- Threaded anchor for the hand screw that clamps a crossbar of a glazing robot's cup frame to its main bar. Users undo it whenever the pane size changes.
- Crossbar: steel tube, 35 square, 3 wall. The nut sits across its middle, in holes cut to suit, and must not turn.
- Datum: the tube's rear face. A 6 mm clamp plate with an 11 mm hole lies flat on it.
- Screw: M10, coming from the rear, reaching 24 past the datum.
- Load: about 5 kN of pull from a firm hand, 10 N m.
- The pane side is free for at least 50.
- Rain and grit; 300 a year.

An ordinary nut welded to a 3 mm wall would pull that wall in each time a user tightens the knob. A round bar right through the tube spares the walls: the screw pulls its rear end against the clamp plate. There 5 kN on a ring of 15 outside and 11 inside, 82 mm², press with 61 MPa, which S355 bears easily.

It is turned from S355, 16 in diameter and 38 long, and threaded M10 from end to end. The screw engages 24 mm, more than twice its diameter, which suits a thread that is worked often and dirty. The through thread lets grit fall out at the front.

The rear end is flush with the tube, because the clamp plate lies there and takes the pull. If it lay deeper, the weld would pull the front wall in, so tube and nut stand on a flat plate for welding. The front end stands 3 mm proud and gives the weld an edge to run round. The wall about the thread is 3 mm, like the tube's, so both heat alike in welding.

The model, in FreeCAD:

```python
"""Crossbar nut. z = 0 is the middle of the tube, and z points to the pane; the datum, the tube's rear face, is at z = -17.5."""

import FreeCAD as App
import Part
from FreeCAD import Vector

CROSS_TUBE = (35, 35, 3)
NUT_D = 16


def round_bar(d, z0, z1, c=1):
    bar = Part.makeCylinder(d / 2, z1 - z0, Vector(0, 0, z0))
    return bar.makeChamfer(c, [e for e in bar.Edges if isinstance(e.Curve, Part.Circle)])


def holes(shape, d):
    """Through holes."""
    box = shape.BoundBox
    return shape.cut(Part.makeCylinder(d / 2, box.ZLength + 2, Vector(0, 0, box.ZMin - 1)))


p = round_bar(NUT_D, -CROSS_TUBE[0] / 2, CROSS_TUBE[0] / 2 + 3, 0.5)
p = holes(p, 10)

result = p
Part.show(result)
```
